Forty-one glass vials stand on a turning floor, and two identical plates, one above the other, keep them upright and in place. Design that plate.

Take everything from the rack's axis. The vials are 22.5 mm in diameter and stand evenly on a 330 mm circle, the first at 90°. A vial may shift no more than 0.4 mm sideways. Eight posts, 7 mm across, each with an M3 screw through it, carry the plate every 45° from 90°. They stand at radius 141, except the one at 270°, which is at radius 145. The nearest part outside, the needle's carriage, comes down at radius 202.

Hands and glass touch it all day, and samples drip on it. It bears only the sideways push of the vials. The rack is lifted by hand, so keep it light. 240 a year.

A flat ring is enough, because the posts carry it and the vials only lean on it. I cut it by laser from 1 mm stainless 304, which stands the drips. The outline and all the holes come from one set-up, so the pitch stays true.

The vial holes are 23.2 mm, which lets a vial shift 0.35 mm to any side. Neighbouring vials are 25.3 mm apart, so 2.1 mm of metal is left between holes. That is the narrowest place, and a larger hole would weaken it.

Outside, the ring is 372 mm across, with 9.4 mm of rim beyond the holes and 16 mm to the carriage. The 271 mm bore removes metal that does nothing, but leaves 2 mm inside the posts' faces. The screw holes are 3.4 mm. The ring weighs about 0.27 kg. Rims and vial holes are chamfered by 0.25 mm on the mill and then polished, for the hands and the glass. The model leaves these chamfers out.

The model, in build123d:

```python
"""Guide ring."""

import math
from build123d import *

CLEAR = {2: 2.4, 3: 3.4, 4: 4.5, 5: 5.5}  # clearance holes by thread
VIALS, VIAL_R = 41, 165
VIAL_HOLE = 23.2
RACK_D, RING_BORE = 372, 271
RING_T = 1
POSTS = 8
POST_R = 141
KEY_POST_R = 145  # the front post stands further out, so that the rings go on one way only
STATION = 90  # the needle stands over the rearmost vial


def polar(r, angle):
    return r * math.cos(math.radians(angle)), r * math.sin(math.radians(angle))


POST_PLACES = [polar(KEY_POST_R if k == POSTS // 2 else POST_R, STATION + k * 360 / POSTS) for k in range(POSTS)]

with BuildPart() as guide:
    with BuildSketch():
        Circle(RACK_D / 2)
        Circle(RING_BORE / 2, mode=Mode.SUBTRACT)
        with Locations(*POST_PLACES):
            Circle(CLEAR[3] / 2, mode=Mode.SUBTRACT)
        with PolarLocations(VIAL_R, VIALS, STATION):
            Circle(VIAL_HOLE / 2, mode=Mode.SUBTRACT)
    extrude(amount=RING_T)

result = guide.part
```
